Under the nose of a rover hangs an instrument arm that reaches 950 mm. A bracket must carry the arm's shoulder ahead of the chassis.

Heights are below the chassis floor, distances forward from the rear post.
- Two posts, 22 mm thick with M8 threads, end 50 mm below the floor, at 0 and 110 mm.
- The shoulder's upright axis is at 316 mm. Its 68 mm flange rests 50 mm below the floor and has four M4 screws on a 58 mm circle.
- The shoulder's 48 mm tail goes on down for 22 mm below that flange and ends in a pressed cap, which must stay within reach of a blade.
- Ground clearance: nothing lower than 75 mm below the floor.
- Load: 70 N at the shoulder's axis and a 45 N m tilting moment.
- The bracket's bending may lower the arm's tip by 5 mm at most.
- Two a year, outdoors.

Posts and flange meet the bracket at one level, so a flat plate does the job. Stiffness sets its thickness. From the front post to the shoulder is 206 mm. At 74 mm wide and 20 mm thick, the moment and weight tilt the end by about 0.004 rad, which is 4 mm at the arm's tip. A 10 mm plate would give eight times that.

Stress is low: beside the shoulder's hole 25 mm of width remain, and 45 N m makes 27 MPa there. So 6061-T6 is enough.

The outline, a slot shape 390 mm long, is laser-cut. The 48.6 mm hole for the tail is finished on the mill. At 20 mm the plate stops 2 mm short of the tail's end, so the cap can be pried off, and its underside is 70 mm below the floor. The M8 heads are sunk 8 mm from below, flush, where rocks pass. The four M4 threads are cut in the plate.

CAD program (FreeCAD, mm):

```python
"""Arm bracket.

z = 0 is its top face, 50 mm below the chassis floor, and z points up. Forward is -y; the rear post stands at x = -140, y = -310.
"""

import math
import FreeCAD as App
import Part
from FreeCAD import Vector

CLEAR = {2: 2.4, 2.5: 2.9, 3: 3.4, 4: 4.5, 5: 5.5, 6: 6.6, 8: 9}  # clearance holes, ISO 273 medium
HEAD = {2: (3.8, 2), 2.5: (4.5, 2.5), 3: (5.5, 3), 4: (7, 4), 5: (8.5, 5), 6: (10, 6), 8: (13, 8)}  # ISO 4762
BARREL_D = 48
ARM_X = -140
ARM_Y = -626
YAW_FLANGE = 68
YAW_PCD = 58
YAW_HOLE = BARREL_D + 0.6
ARM_BRACKET_T = 20
ARM_POSTS = [(ARM_X, -310), (ARM_X, -420)]
UP, DOWN = Vector(0, 0, 1), Vector(0, 0, -1)


def sin(degrees):
    return math.sin(math.radians(degrees))


def cos(degrees):
    return math.cos(math.radians(degrees))


def circle_of(pcd, count, start=0):
    """Points of a bolt circle."""
    return [(pcd / 2 * cos(start + k * 360 / count), pcd / 2 * sin(start + k * 360 / count)) for k in range(count)]


def holes(piece, d, starts, along, depth):
    """Holes of one size and depth, in the piece being built."""
    return piece.cut([Part.makeCylinder(d / 2, depth, start, along) for start in starts])


def level(points, z):
    return [Vector(x, y, z) for x, y in points]


def make_arm_bracket():
    r = (YAW_FLANGE + 6) / 2
    rear = ARM_POSTS[0][1]
    left, right = ARM_X - r, ARM_X + r
    outline = Part.Wire([
        Part.LineSegment(Vector(right, ARM_Y, 0), Vector(right, rear, 0)).toShape(),
        Part.Arc(Vector(right, rear, 0), Vector(ARM_X, rear + r, 0), Vector(left, rear, 0)).toShape(),
        Part.LineSegment(Vector(left, rear, 0), Vector(left, ARM_Y, 0)).toShape(),
        Part.Arc(Vector(left, ARM_Y, 0), Vector(ARM_X, ARM_Y - r, 0), Vector(right, ARM_Y, 0)).toShape(),
    ])
    bracket = Part.Face(outline).extrude(DOWN * ARM_BRACKET_T)
    bracket = holes(bracket, YAW_HOLE, level([(ARM_X, ARM_Y)], 0), DOWN, ARM_BRACKET_T)
    bracket = holes(bracket, CLEAR[8], level(ARM_POSTS, 0), DOWN, ARM_BRACKET_T)
    bracket = holes(bracket, 14, level(ARM_POSTS, -ARM_BRACKET_T), UP, HEAD[8][1])
    bolts = [(ARM_X + x, ARM_Y + y) for x, y in circle_of(YAW_PCD, 4, 45)]
    bracket = holes(bracket, 4, level(bolts, 0), DOWN, ARM_BRACKET_T)
    return bracket


result = make_arm_bracket()
Part.show(result)
```
